- Gripping half of a robot fingertip; the other half closes the back.
- Datum: the end joint's axis; x toward the tip, z toward the gripped part.
- It sits on a metal frame: 16.2 mm wide at x 8.3, tapering to 7 at x 21. The frame's top is at z 4.3 up to x 8.3, and z 3.4 beyond.
- Inside lie a gearmotor on z −5.9 (10 mm diameter from x 8 to 16, then 8 mm to x 26.5) and a board 9.6 mm wide at z 0.2 to 1, to x 26.5, with a tab out to y 7.2 between x 10.5 and 16.
- A bolt with a 3 mm head goes into the frame's −y side at x 6.2, z 2.6, and must stay reachable.
- The joint closes to 100° against the link before it, which ends near x 4.
- Fingers stand 23 mm apart; reach up to 40 mm.
- Push: up to 50 N at x 24.
- 400 a year, with oil and dust.

The frame takes the load to the joint, so this piece can be a light skin shaped for gripping. PA12 printed from powder suits its hollow form, and it is built gripping face down.

The outside is 18.6 mm wide at the root, narrows to 16.2, and closes in a 16 mm long dome at x 35.5. The gripping face lies at about z 5.8. Over the frame's bridge the shell is solid, 2.4 mm thick, and rests directly on it. The piece is bonded to the frame, and the other half to this one. Elsewhere the wall is about 1.1 mm, with 0.15 mm of play round the frame; the gearmotor stands over 2 mm clear.

Beside the board's tab, at x 16.3 on the +y side, the wall is thinnest. If the sides began to round off at x 7, it would be only 0.5 mm there, which is too little for a sound print. So the section stays nearly square up to x 13, which gives 0.8 mm. Only what lies above its widest line is squarer, so the seam with the other half stays flush.

The 50 N acts 3 mm beyond the frame's end, so the dome works there as a short overhang. A skin of 1.1 mm could crack: if the push comes from a small hard corner, it bends the overhang with 50 / π = 16 N mm per mm of width, which would make 6 × 16 / 1.1² = 79 MPa; printed PA12 breaks at about 45. So the solid part, down to z 2.8, goes on past the frame to x 28, where it runs out into the skin: it is about 2.4 mm thick under the push, and sees 17 MPa. That spot needs a load test.

The root edge is cut back at 45° so that the joint can close. A 3.3 mm slot in the side lets the bolt in. It runs out through the root edge, since a round hole would leave a strip only 0.55 mm wide there, which snaps easily. The parting line drops from z 0.5 at the root to below −7 at the tip, so the foremost point of the tip belongs to this half.

CAD program (build123d, mm):

```python
"""Fingertip."""

import functools
import math
from bisect import bisect
from dataclasses import dataclass
from itertools import accumulate
from build123d import *

GEAR_MODULE = 0.3  # the finest hob
WORM_D = 4
WASHER_T = 0.5
END_FLOAT = 0.01  # the plug is run up until the worm drags, and eased
PLUG_RUN_OUT = 0.55
PLUG_PILOT = 1.3
CAP_T = 0.7
NOSE_LENGTH = 2.4
MODULE_W = 10
UNDER_WORM = 5.2  # worm's axis to the housing's bottom
BOLT_D = 2
FOOT_X = 0.5
CORNER_R = 1.5
LID_SCREW_Z, LID_SCREW_GAP = -2.1, 1.8  # the screw under the bolt; the last screw's distance from the corner's centre
BOARD_T = 0.8
TONGUE_WALL = 0.4
POCKET_W, POCKET_PLAY = 2, 0.1  # the tongue's pocket, filled with resin
WING_L = 5.5
FLOOR_T, FLOOR_PLAY = 1.5, 0.02  # a link's gripping wall, which lies on the housing's top


@dataclass(frozen=True)
class Size:
    """One size of joint module, and the fork that takes it."""

    name: str
    teeth: int
    thread_half: float  # half the length of the thread
    thrust: float  # waist to the faces of bush and plug
    arch: float  # housing radius over the wheel
    rear: float  # axis to the reducer's face
    hub_d: float  # bore of the wheel's bushes
    shaft_af: float
    drive_l: float  # reducer and motor
    board_z: float  # underside of the driver board
    bow: float  # length of flex that hangs free behind the shaft
    bolt: tuple
    wings: tuple  # from the reducer's face
    seam: float  # axis to the root face of the link that carries the module
    face: float  # axis to that link's gripping face

    wheel_r = property(lambda s: s.teeth * GEAR_MODULE / 2)
    centres = property(lambda s: s.wheel_r + WORM_D / 2)
    cavity_d = property(lambda s: 2 * (s.wheel_r + GEAR_MODULE) + 0.6)
    top = property(lambda s: s.face - FLOOR_T - FLOOR_PLAY)
    bottom = property(lambda s: s.centres + UNDER_WORM)
    bearing_d = property(lambda s: s.hub_d + 2)
    lip_d = property(lambda s: s.hub_d + 0.4)
    magnet_d = property(lambda s: 2 * s.wheel_r - 0.3)
    step_d = property(lambda s: s.hub_d + 0.8)
    tongue = property(lambda s: s.rear - s.cavity_d / 2 - TONGUE_WALL - POCKET_PLAY)
    pocket_z = property(lambda s: s.board_z + BOARD_T + POCKET_PLAY / 2 - POCKET_W / 2)
    duct_roof = property(lambda s: s.board_z - WING_PLAY)
    wing_roof = property(lambda s: s.board_z + BOARD_T + WING_PLAY)
    collar = property(lambda s: s.thrust - WASHER_T - END_FLOAT / 2)  # waist to each of the worm's thrust faces
    tail = property(lambda s: s.rear + 0.5)  # waist to the worm's driven end
    nose = property(lambda s: s.arch - CAP_T - 0.1)  # and to its other end
    flat_from = property(lambda s: s.rear - NOSE_LENGTH - 0.4)
    plug_l = property(lambda s: s.arch - s.thrust)
    plug_tapped = property(lambda s: s.plug_l - PLUG_PILOT + PLUG_RUN_OUT)
    low = property(lambda s: CORNER_R - s.bottom)
    feet = property(lambda s: [(FOOT_X, s.low), (s.rear - CORNER_R, s.low)])
    lid_screws = property(lambda s: [(CORNER_R - s.arch, s.low), (FOOT_X, s.low), (s.rear - CORNER_R, LID_SCREW_Z), s.long_screw])
    long_screw = property(lambda s: (s.rear - CORNER_R - LID_SCREW_GAP, s.low))  # its hole is deeper, for a screw through a shell or lid
    dowel = property(lambda s: (s.bolt[0], -s.centres))
    cheek = property(lambda s: s.seam - 0.4)  # radius of the fork round the shaft
    cheek_top = property(lambda s: s.seam - 1)
    boss = property(lambda s: s.shaft_af / 2 + 1)  # what the flex's duct leaves round the shaft


@dataclass(frozen=True)
class Gearmotor:
    """Built to the hand's lengths by a maker of miniature drives: a slotted brushless motor with Hall sensors, and three planetary stages."""

    name: str
    size: Size
    reducer_d: float
    reducer_l: float
    motor_d: float
    rpm: int  # unloaded, at 12 V
    mnm: tuple  # rated for strokes, and at the driver's current limit; the worm holds without current
    ohms: float
    planetary: int  # ratio

    ratio = property(lambda g: g.planetary * g.size.teeth)
    speed = property(lambda g: 6 * g.rpm // g.ratio)  # degrees a second at the joint, unloaded


SMALL = Size("Small", teeth=26, thread_half=2.3, thrust=3, arch=5.4, rear=8, hub_d=5, shaft_af=3, drive_l=18.5, board_z=0.2, bow=21.2,
             bolt=(6.2, 2.6), wings=(2.5, 13), seam=4, face=5.8)
TIP_MOTOR = Gearmotor("Tip", SMALL, reducer_d=10, reducer_l=8, motor_d=8, rpm=48000, mnm=(1.25, 1.5), ohms=9.4, planetary=125)
CHANNEL_W = MODULE_W + 0.1
DECK = 8  # axis to the joint between link and cover
MITRE = 2
SHAFT_L = 17
BOLT_SEAT, BOLT_HEAD_HOLE = 7.4, 3.3  # middle plane to the underside of the bolt's head
DUCT_Y = 7.4
WING_PLAY = 0.2
COVER_T = 1.2
COVER_LIP = 3  # a cover reaches so far back over its joint
LIP_DEPTH = SMALL.bottom + 0.5 + COVER_T  # where the lip's slanted seam ends; the cover before it ends parallel to that seam
FLARE, FLARE_END = 2, 7  # and its lip turns up by so much, from there on
TIP_T, TIP_GAP = 1.1, 0.15  # a shell's wall, and its play round frame and module
TIP_FRAME_PLAN = [(8.3, 8.1), (12, 5.8), (21, 3.5)]  # x, half width
TIP_FRAME_R, TIP_FRAME_WALL = 2, (12.5, -7.6)  # its long edges; the end and the foot of the wall with the dowel's slot
TIP_BRIDGE, TIP_BOLT_SEAT = (1.3, 3.4), 6.4
TIP_SOLID_END = 30  # the solid part bears the push beyond the frame; it runs out into the domed skin before this, at x 28
LONG_SCREW_SEAT = 8.6
LONG_SCREW_BOSS = 3.2
TIP_ROWS = [(-4, 9.3, -12.7 - FLARE, 5.7, (5.6, 4.5), -4), (1, 9.3, -13.1, 5.7, (5.6, 4.4), -4), (FLARE_END, 9.3, -12.5, 5.7, (5.6, 4.3), -4),
            (13, 8.9, -12.1, 5.9, (6, 3.4), -4.5), (35.5, 8.1, -11.8, 5.8, (2.9, 2.9), -6)]  # nearly square up to x 13, for the wall beside the board's tab
TIP_DOME = 16
TIP_PARTING = [(SMALL.seam, 0.5), (5.5, -2.2), (8, -4.8), (11, -5.7), (19, -6.6), (37, -7.4)]
THUMB_TIP_SCREW, THUMB_TIP_SEAT = (6.2, -3), 9.3
KEY_HOLE_D = 3  # lets the hexagon key reach the set screw under the tip's lip
THUMB_TIP_ROWS = [(-4, 10.4, -14.2, 5.6, (5, 6), -6), (7, 10.3, -13.6, 5.7, (4.5, 5.5), -6), (16, 9.8, -12.8, 5.8, (3.6, 4.6), -6.3), (38.5, 9, -12, 5.4, (3, 3.8), -7)]
THUMB_TIP_DOME = 16
THUMB_TIP_PARTING = [(SMALL.seam, 3.9), (7.8, 3.9), (14, -1.2), (22, -2.8), (42, -5)]
M1_2 = (1.2, 2.4, 0.72)
WIDE_HOLE = {1.2: 1.5, 1.6: 2}  # ISO 273 coarse, where a printed piece meets a pattern of threads
HALF = MODULE_W / 2


def contour(*corners):
    """A polygon; a corner (u, v, r) is rounded."""
    points = [corner[:2] for corner in corners]
    clockwise = sum(a[0] * b[1] - b[0] * a[1] for a, b in zip(points, points[1:] + points[:1])) < 0
    with BuildSketch() as sketch:
        Polygon(*(points[::-1] if clockwise else points), align=None)
        for u, v, r in (corner for corner in corners if len(corner) > 2):
            fillet(sketch.vertices().sort_by_distance((u, v, 0))[0], r)
    return sketch.sketch


def panel(u0, u1, v0, v1, r=0):
    """A rectangle between those limits."""
    return contour(*[(u, v, r) if r else (u, v) for u, v in ((u0, v0), (u1, v0), (u1, v1), (u0, v1))])


def along_x(sketch, x0, x1, mode=Mode.ADD):
    """Extrudes a sketch in (y, z)."""
    return extrude(Plane.YZ.offset(x0) * sketch, x1 - x0, dir=(1, 0, 0), mode=mode)


def along_y(sketch, y0, y1, mode=Mode.ADD):
    """Extrudes a sketch in (x, z)."""
    return extrude(Plane.XZ.offset(-y0) * sketch, y1 - y0, dir=(0, 1, 0), mode=mode)


def along_z(sketch, z0, z1, mode=Mode.ADD):
    """Extrudes a sketch in (x, y)."""
    return extrude(Plane.XY.offset(z0) * sketch, z1 - z0, dir=(0, 0, 1), mode=mode)


def rod(d, start, end, mode=Mode.ADD):
    way = Vector(end) - Vector(start)
    add(Solid.make_cylinder(d / 2, way.length, Plane(start, z_dir=way)), mode=mode)


def hole(d, start, end):
    rod(d, start, end, Mode.SUBTRACT)


def blind(d, at, inward, depth):
    hole(d, at, Vector(at) + Vector(inward) * depth)


def countersunk(screw, at, inward, depth, deeper=0, sunk=0, wide=False):
    """A clearance hole with its 90 degree seat. Under the surface, the seat's cone is cut deeper, or it is sunk in a bore."""
    d, head, _ = screw
    rim, mouth = head / 2 + 0.1 + deeper, Vector(at) - Vector(inward) * deeper
    blind(WIDE_HOLE[d] if wide else d + 0.1, at, inward, depth)
    add(Solid.make_cone(rim, d / 2, rim - d / 2, Plane(mouth, z_dir=inward)), mode=Mode.SUBTRACT)
    blind(2 * rim, mouth, -Vector(inward), sunk + 1)


def section(x, y0, y1, z0, z1, n, mid):
    """The outline across X at x, widest at height mid. n (above, below): 2 an ellipse, 6 nearly square."""
    y, half, edges = (y0 + y1) / 2, (y1 - y0) / 2, []
    for high, power in zip((z1 - mid, z0 - mid), n):
        turns = [k * math.pi / 400 for k in range(401)]
        rise = [abs(math.sin(t)) ** (2 / power) if 0 < k < 400 else 0 for k, t in enumerate(turns)]
        fine = [Vector(x, y + half * math.copysign(abs(math.cos(t)) ** (2 / power), math.cos(t)), mid + high * r) for t, r in zip(turns, rise)]
        run = [0, *accumulate((b - a).length for a, b in zip(fine, fine[1:]))]
        spots = [(bisect(run, s := run[-1] * k / 16) - 1, s) for k in range(1, 16)]
        points = [fine[0], *(fine[i] + (fine[i + 1] - fine[i]) * ((s - run[i]) / (run[i + 1] - run[i])) for i, s in spots), fine[-1]]
        ways = [Vector(0, 0, way * high).normalized() * (run[-1] / 16) for way in (1, -1)]
        edges.append(Edge.make_spline(points, ways, parameters=list(range(17)), scale=False))
    return Wire(edges)


def domed(row, depth):
    """Rows that close the last row over that depth."""
    x, y0, y1, z0, z1, n, mid = row
    shares = (1, 0.99, 0.97, 0.93, 0.87, 0.8, 0.7, 0.6, 0.5, 0.4, 0.3, 0.2, 0.12)
    return [(x - depth * (1 - math.sqrt(1 - f * f)), y0 * f, y1 * f, mid + (z0 - mid) * f, mid + (z1 - mid) * f, n, mid) for f in shares]


def evened(rows, count=22):
    """Rows at even steps, on curves that pass through the given ones and never overshoot them."""
    flat = [(*r[:5], *r[5], r[6]) for r in rows]
    steps = [math.hypot(b[0] - a[0], max(abs(v - u) for u, v in zip(a[1:5], b[1:5]))) for a, b in zip(flat, flat[1:])]
    rates = [[(v - u) / h for u, v in zip(a, b)] for a, b, h in zip(flat, flat[1:], steps)]
    slopes = [rates[0], *([2 * p * q / (p + q) if p * q > 0 else 0 for p, q in zip(a, b)] for a, b in zip(rates, rates[1:])), rates[-1]]
    out = []
    for i in range(count):
        s, k = i * sum(steps) / (count - 1), 0
        while k < len(steps) - 1 and s > steps[k]:
            s, k = s - steps[k], k + 1
        t, h = s / steps[k], steps[k]
        r = [(1 + 2 * t) * (1 - t) ** 2 * a + t * (1 - t) ** 2 * h * p + t * t * (3 - 2 * t) * b + t * t * (t - 1) * h * q
             for a, b, p, q in zip(flat[k], flat[k + 1], slopes[k], slopes[k + 1])]
        out.append((*r[:5], (r[5], r[6]), r[7]))
    return out


def body(rows, wall=0.0, dome=0, at=Plane.XY):
    """A smooth solid along X through rows (x, y0, y1, z0, z1, n, mid), or what lies a wall inside it."""
    def slope(k, i):
        a, b = rows[max(k - 1, 0)], rows[min(k + 1, len(rows) - 1)]
        return (b[i] - a[i]) / (b[0] - a[0])

    inner = [(r[0], *(r[i] + wall * math.hypot(1, slope(k, i)) * (1 if i % 2 else -1) for i in range(1, 5)), *r[5:]) for k, r in enumerate(rows)]
    if dome:
        inner[-1:] = domed((inner[-1][0] - wall, *inner[-1][1:]), dome - wall)
    return Solid.make_loft([at * section(*row) for row in evened(inner)])


def bolt_seat(s, half_width, seat=BOLT_SEAT):
    """Room for the fitted bolt: its head passes through the shell's -Y wall, and is sunk in the frame's."""
    x, z = s.bolt
    hole(BOLT_HEAD_HOLE, (x, -seat, z), (x, -half_width - 1, z))
    hole(BOLT_D, (x, 0, z), (x, -seat, z))


SET_SCREW_Y = (CHANNEL_W + SHAFT_L) / 4
TIP_FRAME_HALF, TIP_FRAME_TOP = TIP_FRAME_PLAN[0][1], SMALL.face - FLOOR_T


def tip_frame_blank(gap=0):
    """The frame before its underside is milled, or the room that the shells leave for it; they lie on its bridge."""
    half, foot, (step, _), (end, _) = TIP_FRAME_HALF + gap, TIP_FRAME_WALL[1] - gap, TIP_FRAME_PLAN[0], TIP_FRAME_PLAN[-1]
    root, side = SMALL.seam - 10 * gap, [(x + gap, y + gap) for x, y in TIP_FRAME_PLAN]
    with BuildPart() as part:
        along_z(contour((root, half), *side, *[(x, -y) for x, y in reversed(side)], (root, -half)), foot, TIP_FRAME_TOP + gap)
        along_x(contour((-half, foot), (half, foot), *[(way * half, TIP_FRAME_TOP + gap, TIP_FRAME_R + gap) for way in (1, -1)]), 0, end + 1, Mode.INTERSECT)
        along_z(panel(step + gap, end + 1, -half, half), TIP_BRIDGE[1], 10, Mode.SUBTRACT)
    return part.part


@functools.cache
def tip_shell(thumb):
    """A whole tip: hollow, and solid where it lies on the frame and where the push comes beyond it."""
    rows, dome = (THUMB_TIP_ROWS, THUMB_TIP_DOME) if thumb else (TIP_ROWS, TIP_DOME)
    rows = [(x, -half, half, back, face, n, mid) for x, half, back, face, n, mid in rows]
    s, back, side, (screw_x, screw_z) = SMALL, -rows[0][3], HALF + TIP_GAP, SMALL.long_screw
    with BuildPart() as room:
        add(body(rows, TIP_T, dome))
        along_z(panel(-5, TIP_SOLID_END, -12, 12), TIP_BRIDGE[1] - 0.6, 8, Mode.SUBTRACT)
        along_y(Pos(screw_x, screw_z) * panel(-LONG_SCREW_BOSS / 2, LONG_SCREW_BOSS / 2, -6, LONG_SCREW_BOSS / 2, 1), side - 0.1, 12, Mode.SUBTRACT)
        add(tip_frame_blank(TIP_GAP))
        if thumb:
            blind(LONG_SCREW_BOSS, (THUMB_TIP_SCREW[0], -TIP_FRAME_HALF - 0.05, THUMB_TIP_SCREW[1]), (0, -1, 0), 3)
        rod(TIP_MOTOR.reducer_d + 2 * TIP_GAP, (s.rear - 1, 0, -s.centres), (s.rear + TIP_MOTOR.reducer_l + TIP_GAP, 0, -s.centres))
        along_x(panel(-side, side - 0.1, -s.bottom - TIP_GAP, 0), -5, s.rear + 2 * TIP_GAP)
        along_x(panel(0, DUCT_Y, -TIP_BRIDGE[0], TIP_BRIDGE[0]), 0, s.rear + s.wings[0] + WING_L + 2 * TIP_GAP)
    with BuildPart() as part:
        add(body(rows, 0, dome))
        add(room.part, mode=Mode.SUBTRACT)
        if thumb:
            root = [(-2.5, -back - 1), (-2.5, -s.bottom + 0.2), (s.seam, -DECK)]
        else:
            root = [(-COVER_LIP, -back - 1), (-COVER_LIP, -LIP_DEPTH), (s.seam, -DECK)]
        along_y(contour(*root, (s.seam, s.face - MITRE), (s.seam + MITRE + 2, s.face + 2), (45, s.face + 2), (45, root[0][1])), -12, 12, Mode.INTERSECT)
        bolt_seat(s, 10, TIP_BOLT_SEAT)
        countersunk(M1_2, (screw_x, LONG_SCREW_SEAT, screw_z), (0, -1, 0), LONG_SCREW_SEAT - HALF, sunk=3)
        # the hole for the bolt's head runs out through the root edge, where it would leave a strip of only 0.55
        along_y(panel(0, s.bolt[0], s.bolt[1] - BOLT_HEAD_HOLE / 2, s.bolt[1] + BOLT_HEAD_HOLE / 2), -12, -TIP_BOLT_SEAT, Mode.SUBTRACT)
        if thumb:
            countersunk(M1_2, (THUMB_TIP_SCREW[0], -THUMB_TIP_SEAT, THUMB_TIP_SCREW[1]), (0, 1, 0), 2, sunk=1)
            hole(KEY_HOLE_D, (0, -SET_SCREW_Y, -back - 1), (0, -SET_SCREW_Y, -DECK))
    return part.part


thumb = False
gripping = True

parting = THUMB_TIP_PARTING if thumb else TIP_PARTING
with BuildPart() as part:
    add(tip_shell(thumb))
    along_y(contour((-6, parting[0][1]), *parting, (parting[-1][0], 10), (-6, 10)), -12, 12, Mode.INTERSECT if gripping else Mode.SUBTRACT)

result = part.part
```
